Across the top front of a bench instrument, between two side plates 149.3 mm apart, we need a member that ties the plates together and carries the controls, 25 a year. Taking heights from the door's top edge and sideways from the centre, each side plate offers M3 screws at 8 and 35 mm, 4.3 mm behind the front face, with 5.6 mm of thread to spare; the roof's edge is at 41 mm. A 1.5 mm fascia covers the front and is screwed on at ±65, height 15.5; a display sits behind at height 22.5, with screws at ±32 and a 50 x 14 mm window that reaches 10.5 mm ahead of its board and should end about 1 mm proud of the fascia, and two upright rocker switches, 12.7 x 19 mm behind the fascia, sit at ±46 on the same height and are pushed by finger.

The display settles the thickness. Its window reaches 10.5 mm forward; less 1.5 for the fascia and 1 proud, that leaves 8 mm, so I take 7.94 mm plate of 6061. That also gives the end screws a solid edge to thread into.

The blank is laser-cut, 149.3 x 39.8 mm, which fits under the roof's edge. The same cut opens a 53 x 17 mm window for the display and two of 16 x 24 mm for the switches, so the switches hang in the fascia and touch nothing here. The webs between the windows are 11.5 mm wide and hold the display's screws.

Each end is drilled and tapped M3, 7 mm deep, at the two given heights. The fascia's and the display's holes are tapped right through, so one set-up from the front makes all four, although the display's screws come in from behind. Tumbling takes off the laser's burr before anodising.

The part in CadQuery (millimetres):

```python
"""Front beam.

The heights below count from the bench, where the door's top edge is at 351. The finished part's z counts from its own lower edge,
1 mm above the door's.
"""

import cadquery as cq

T6 = 6.35
T8 = 7.94
M3, PITCH = 3, 0.5
SIDES = (-1, 1)  # right, left
HALF_W = 82.5
COVER = 1.5
OUTER = HALF_W - COVER
INNER = OUTER - T6
EDGE = 4.3  # from a frame's edge to the screws of the bars that stand flush with it
FRONT_BEAM_Z, FRONT_BEAM_SCREWS = (352, 391.8), [359, 386]
STRIP_SCREWS = [(side * 65, 366.5) for side in SIDES]
STRIP_Z = 373.5
ROCKER_Y = 46
DISPLAY, DISPLAY_SCREW_Y = (50, 14), 32

DISPLAY_SCREWS = [(side * DISPLAY_SCREW_Y, STRIP_Z) for side in SIDES]


def panel(z0, y, z, w, h):
    """A plate as thick as the bar, centred on (y, z), for a bar whose lower edge is at z0."""
    return cq.Workplane("YZ", origin=(0, 0, -z0)).center(y, z).rect(w, h).extrude(T8)


def cross_member(z0, z1, openings, screw_x, screw_zs):
    """A bar between the frames, tapped in both ends. Its origin is on its front face, at its lower edge."""
    bar = panel(z0, 0, (z0 + z1) / 2, 2 * INNER, z1 - z0)
    for y, z, w, h, r in openings:
        bar = bar.cut(panel(z0, y, z, w, h).edges("|X").fillet(r))
    for side in SIDES:
        for d, depth in ((M3, 7), (M3 - PITCH, 7 + 3 * PITCH)):
            holes = (
                cq.Workplane("XZ", origin=(0, side * INNER, -z0))
                .pushPoints([(screw_x, z) for z in screw_zs])
                .circle(d / 2)
                .extrude(side * depth)
            )
            bar = bar.cut(holes)
    return bar


openings = [(0, STRIP_Z, DISPLAY[0] + 3, DISPLAY[1] + 3, 2)] + [(side * ROCKER_Y, STRIP_Z, 16, 24, 2) for side in SIDES]
beam = cross_member(*FRONT_BEAM_Z, openings, EDGE, FRONT_BEAM_SCREWS)
screw_holes = (
    cq.Workplane("YZ", origin=(0, 0, -FRONT_BEAM_Z[0]))
    .pushPoints(STRIP_SCREWS + DISPLAY_SCREWS)
    .circle(M3 / 2)
    .extrude(T8)
)

result = beam.cut(screw_holes)
```
